A 70 g camera looks out behind a hospital robot and needs a stand on the rear of the deck. With the camera's upright mounting face as datum, the deck offers two M4 threads 18 mm ahead of it, 38 mm each side of the middle. The camera has two M4 threads 20 mm above the deck, 25 mm each side, and its flange spans 64 mm. The deck is 236 mm wide there. The robot rolls over door sills, so allow ten times the camera's weight, acting 45 mm up. Production is 20 a year.

Two faces at a right angle, one screwed to the deck and one to the camera, are a single bend. I cut the blank by laser from 3 mm 5052, which bends at a 3 mm inside radius without cracking, and drill the four holes after bending so that they sit true to the faces.

Strength is no issue: 7 N at 45 mm gives 0.3 N·m, or 2 MPa in a 100 mm wide sheet.

The foot is 26 mm long and the upright 33 mm high. The deck screws stand 18 mm from the camera's face, clear of the bend, with 8 mm left to the foot's front edge. The 100 mm width takes the deck screws with 12 mm beyond each, and backs the camera's whole flange sideways. All holes are 4.5 mm, so the camera can be squared up before tightening.

The part in build123d (millimetres):

```python
"""Rear bracket."""

from typing import NamedTuple
from build123d import *

DOWN = (0, 0, -1)
AFT = (1, 0, 0)
SIDES = (-1, 1)
BASE = (Align.CENTER, Align.CENTER, Align.MIN)
PITCH = {3: 0.5, 4: 0.7, 5: 0.8, 6: 1, 8: 1.25}
CLEARANCE = {3: 3.4, 4: 4.5, 5: 5.5, 6: 6.6, 8: 9}
CAP_HEAD = {3: 5.5, 4: 7, 5: 8.5, 6: 10, 8: 13}
SUNK_HEAD = 2.24  # ISO 10642, in screw diameters
RUN_OUT = 3  # pitches drilled past a blind thread


class Holes(NamedTuple):
    """Like holes that go in one way. kind: clear, sunk, bored or tap for a screw of size d; ream, plain or flat (bottomed) of diameter d.

    mouth: the diameter of a countersink of their own.
    """
    kind: str
    d: float
    way: tuple
    spots: list
    depth: float
    through: bool = True
    mouth: float = 0


def both(*values):
    return sorted(s * v for v in values for s in SIDES)


def grid(xs, ys):
    return [(x, y) for x in xs for y in ys]


def level(points, z):
    return [(x, y, z) for x, y in points]


ANGLE_W = 100
ANGLE_H = 33
ANGLE_FOOT = 26
ANGLE_T = 3
ANGLE_SCREW_Y, ANGLE_SCREW_X, REAR_CAMERA_SCREW_Y, REAR_CAMERA_SCREW_Z = both(38), -18, both(25), 20
ANGLE_HOLES = {
    "deck": Holes("clear", 4, DOWN, level(grid([ANGLE_SCREW_X], ANGLE_SCREW_Y), ANGLE_T), ANGLE_T),
    "camera": Holes("clear", 4, AFT, level(grid([-ANGLE_T], REAR_CAMERA_SCREW_Y), REAR_CAMERA_SCREW_Z), ANGLE_T)}


def bore_of(row):
    """The diameter of a row's holes; threads are plain, at their major diameter."""
    return CLEARANCE[row.d] if row.kind in ("clear", "sunk", "bored") else row.d


def counterbore_of(row):
    return CAP_HEAD[row.d] + 1.5, row.d + 0.5


def drill(*rows):
    """Cuts rows of holes in the part that is being built."""
    for row in rows:
        with Locations(*[Plane(spot, z_dir=row.way) for spot in row.spots]):
            Cylinder(bore_of(row) / 2, row.depth, align=BASE, mode=Mode.SUBTRACT)
            if row.kind == "sunk":
                head = SUNK_HEAD * row.d / 2
                Cone(head, row.d / 2, head - row.d / 2, align=BASE, mode=Mode.SUBTRACT)
            if row.kind == "bored":
                wide, deep = counterbore_of(row)
                Cylinder(wide / 2, deep, align=BASE, mode=Mode.SUBTRACT)
            if row.mouth:
                Cone(row.mouth / 2, row.d / 2, (row.mouth - row.d) / 2, align=BASE, mode=Mode.SUBTRACT)
            elif row.kind == "ream":
                Cone(row.d / 2 + 0.3, row.d / 2, 0.3, align=BASE, mode=Mode.SUBTRACT)
            if row.kind == "tap" and not row.through:
                Cylinder((row.d - PITCH[row.d]) / 2, row.depth + RUN_OUT * PITCH[row.d], align=BASE, mode=Mode.SUBTRACT)


def rounded(*corners):
    """A flat outline through corners (x, y) or (x, y, radius)."""
    with BuildSketch() as outline:
        Polygon(*[c[:2] for c in corners], align=None)
        for c in corners:
            if len(c) == 3:
                fillet(outline.vertices().sort_by_distance((c[0], c[1], 0))[0], c[2])
    return outline.sketch


t = ANGLE_T  # bent at an inside radius of one thickness
with BuildPart() as angle:
    bent = rounded((-ANGLE_FOOT, 0), (0, 0, 2 * t), (0, ANGLE_H), (-t, ANGLE_H), (-t, t, t), (-ANGLE_FOOT, t))
    extrude(Plane.XZ * bent, ANGLE_W / 2, both=True)
    drill(*ANGLE_HOLES.values())

result = angle.part
```
